This compound gear idles on a slim 0.8 mm hardened shaft that turns at its own, slower speed. It rests on a plastic boss at z = 0, and the servo's output gear stands on its upper end at z = 2.5, so it also passes on a 45 N push when someone fits the horn. An 11-tooth acetal pinion (module 0.2, 20°, shift +0.35, teeth from z = −0.2 to 0.85) drives it at 2.91 : 1; on the same parallel axis, 4.3 mm away, a 24-tooth wheel (module 0.25, 25°, unshifted, z = 1.0 to 2.3) takes the drive at 2.4 : 1. Allow for 18 mN·m at stall, grease, and 200,000 pieces a year.

The slow side decides the material. At stall the 10-tooth pinion carries 17.8 / 1.265 = 14 N on 1.3 mm of face, and 14 / (1.3 × 0.25 × 0.58) = 75 MPa at the root. That is over the yield of acetal; moist PA6-GF30 bears about 110 MPa.

The 32-tooth wheel is 0.8 mm thick and stays 0.2 mm under the wheel that it passes. The pinion runs on up to z = 2.5, so the same piece is the spacer that carries the output gear and its 45 N down to the boss.

The bore is 0.83 mm, which leaves a rim of 0.6 mm under the pinion's roots.

In glass-filled resin the place where the melt meets again is weak. The gate sits at 72° round the wheel, so that this line runs along the middle of a pinion tooth and not across its root.

The part in CadQuery (millimetres):

```python
"""Third gear."""

from math import acos, cos, degrees, pi, radians, sin, tan
import cadquery as cq

UPPER_SEAM = 12.9
WELL_DEPTH = 0.9
RUN_PLAY = 0.03
LEAD_IN = 0.3
TO_THIRD = dict(module=0.2, pressure_angle=20, pinion_teeth=11, wheel_teeth=32, pinion_shift=0.35, wheel_shift=-0.35)
TO_FOURTH = dict(module=0.25, pressure_angle=25, pinion_teeth=10, wheel_teeth=24, pinion_shift=0.2, wheel_shift=0)
BACKLASH, ROOT_CLEARANCE = 0.025, 0.04
ROOT_ROUND = 0.4  # in modules
SECOND_FACE = 0.7
THIRD_FACE = 0.8
FOURTH_FACE = 1.3
WHEEL_GAP = 0.2
THRUST_H = 0.2
DECK_Z = UPPER_SEAM - WELL_DEPTH
SECOND_Z = DECK_Z + THRUST_H
THIRD_Z = SECOND_Z + SECOND_FACE + WHEEL_GAP
FOURTH_Z = THIRD_Z + THIRD_FACE + WHEEL_GAP
OUTPUT_Z = FOURTH_Z + FOURTH_FACE + WHEEL_GAP
GATE_WELL_D, GATE_WELL_DEPTH = 0.9, 0.2  # the torn gate's stub stays under the wheel's face
GATE_R = 2.0
GATE_ANGLE = 72  # in the glass-filled gears the melt then knits along the middle of a tooth, not across its root
POT_SHAFT_D = 0.8


def polar(radius, angle):
    return radius * cos(radians(angle)), radius * sin(radians(angle))


def involute(stage, teeth, shift, turn):
    """The outline of a spur gear with rounded roots; a tooth points in the direction of turn."""
    module, pressure = stage["module"], radians(stage["pressure_angle"])
    pitch_r = module * teeth / 2
    base_r = pitch_r * cos(pressure)
    root_r, tip_r = pitch_r + module * (shift - 1) - ROOT_CLEARANCE, pitch_r + module * (shift + 1)
    foot_r = max(base_r, root_r + module * ROOT_ROUND)
    half_at_base = (pi / 2 + 2 * shift * tan(pressure) - BACKLASH / 2 / module) / teeth + tan(pressure) - pressure
    mid_r = (foot_r + tip_r) / 2
    foot, mid, tip = (degrees(half_at_base - tan(acos(base_r / r)) + acos(base_r / r)) for r in (foot_r, mid_r, tip_r))
    step = 360 / teeth
    outline = cq.Workplane("XY").moveTo(*polar(foot_r, turn - foot))
    for middle in (turn + k * step for k in range(teeth)):
        outline = (
            outline.threePointArc(polar(mid_r, middle - mid), polar(tip_r, middle - tip))
            .threePointArc(polar(tip_r, middle), polar(tip_r, middle + tip))
            .threePointArc(polar(mid_r, middle + mid), polar(foot_r, middle + foot))
            .threePointArc(polar(root_r, middle + step / 2), polar(foot_r, middle + step - foot))
        )
    return outline.close()


def pinion_outline(stage):
    """A tooth points along +x."""
    return involute(stage, stage["pinion_teeth"], stage["pinion_shift"], 0)


def wheel_outline(stage, gap=180):
    """A gap points in the direction of the driving pinion."""
    return involute(stage, stage["wheel_teeth"], stage["wheel_shift"], gap + 180 / stage["wheel_teeth"])


def gate_well(gate_r):
    """The dimple round a wheel's pin gate."""
    x, y = polar(gate_r, GATE_ANGLE)
    well = cq.Solid.makeCone(GATE_WELL_D / 2, GATE_WELL_D / 2 - GATE_WELL_DEPTH / 2, GATE_WELL_DEPTH)
    return cq.Workplane(obj=well).translate((x, y, 0))


height = OUTPUT_Z - THIRD_Z
bore_r = (POT_SHAFT_D + RUN_PLAY) / 2

wheel = wheel_outline(TO_THIRD).extrude(THIRD_FACE)
pinion = pinion_outline(TO_FOURTH).extrude(height)
gear = (
    wheel.union(pinion)
    .faces("<Z")
    .workplane(origin=(0, 0, 0))
    .cskHole(2 * bore_r, 2 * (bore_r + LEAD_IN), 90)
    .cut(gate_well(GATE_R))
)

result = gear
```
